The load deck of a crate-carrying field cart needs its floor. Datum: midway between the wheels, x across, y rearward.

- A rim of 30 mm rails stands on the floor, 680 mm wide outside, from y -595 to +635, with corner connectors rounded to 30 mm.
- M6 threads in the rails: x ±325 at y -500, -240, 20, 280 and 540; y -580 and 620 at x 0 and ±240.
- Two cross bars below, at y ±340, with M6 threads at x ±85 and ±250.
- Cable clips below, one M4 screw each, at x 10, y -550 and -470.
- Two crates, 500 N together, stand on feet along their short ends, within 45 mm of the side rails.
- Tyre tops 34 mm below the crates.
- Wet, muddy, handled daily; keep it light. 20 a year.

The crates stand close to the side rails, so the floor carries them over a few centimetres and not across its full width. That allows plain 2.5 mm 5052 sheet, 5.6 kg, with no ribs or bends. It also keeps 31 mm of air over the tyres.

The outline is the rim's own, 680 x 1,230 mm with 30 mm corners, so no edge stands proud of the rails. Twenty-four 6.6 mm holes take the M6 screws. Two 5.4 mm holes take M4 clinch nuts for the clips, since the sheet is too thin to tap.

Laser cutting does the outline and the holes. People grab the rim to lift, so both its edges are then chamfered 0.3 mm with a deburring tool. I anodise it: crates scrape the surface all day.

A 10 mm hole in each inner corner, at x ±295, y -550 and 590, drains the floor. The rails close it in on all four sides, and without these holes water would get out only through their joints, which mud soon blocks; each millimetre that stays weighs 0.7 kg. Mud can block the holes too, but a stick clears them from below.

CAD program (CadQuery, mm):

```python
"""Deck plate."""

import cadquery as cq

PROFILE = 30
HALF = PROFILE / 2
DECK_W = 680
DECK_L = 1230
DECK_T = 2.5
DECK_FRONT = -595
DECK_REAR = DECK_FRONT + DECK_L
RAIL_X = DECK_W / 2 - HALF
SIDE_RAIL_SCREWS = (-500, -240, 20, 280, 540)
END_RAIL_SCREWS = (-240, 0, 240)
MEMBER_SCREWS = (-250, -85, 85, 250)
BODY_L = 650
BODY_Y = BODY_L / 2
MEMBER_Y = BODY_Y + HALF
DECK_SADDLES = ((10, -550), (10, -470))
DRAIN_D = 10
DRAIN_INSET = PROFILE + 15  # from the deck's edges, so that the drains lie clear of the rails
CLEAR = {3: 3.4, 4: 4.5, 5: 5.5, 6: 6.6, 8: 9, 10: 11}
CLINCH = {4: (5.4, 7.9, 2), 5: (6.4, 8.7, 2), 6: (8.7, 11, 4)}  # hole, body, height
EDGE_BREAK = 0.3  # on the cut edges that hands meet

DECK_SPOTS = [*((s * RAIL_X, y) for s in (-1, 1) for y in SIDE_RAIL_SCREWS), *((x, y) for y in (DECK_FRONT + HALF, DECK_REAR - HALF) for x in END_RAIL_SCREWS)]
MEMBER_SPOTS = [(x, s * MEMBER_Y) for s in (-1, 1) for x in MEMBER_SCREWS]
DRAIN_SPOTS = [(s * (DECK_W / 2 - DRAIN_INSET), y) for s in (-1, 1) for y in (DECK_FRONT + DRAIN_INSET, DECK_REAR - DRAIN_INSET)]

result = (
    cq.Workplane("XY")
    .moveTo(0, DECK_FRONT + DECK_L / 2)
    .rect(DECK_W, DECK_L)
    .extrude(DECK_T)
    .edges("|Z")
    .fillet(PROFILE)
    .faces("<Z or >Z")
    .edges()
    .chamfer(EDGE_BREAK)
    .pushPoints(DECK_SPOTS + MEMBER_SPOTS)
    .circle(CLEAR[6] / 2)
    .cutBlind(DECK_T)
    .pushPoints(DECK_SADDLES)
    .circle(CLINCH[4][0] / 2)
    .cutBlind(DECK_T)
    .pushPoints(DRAIN_SPOTS)
    .circle(DRAIN_D / 2)
    .cutBlind(DECK_T)
)
```
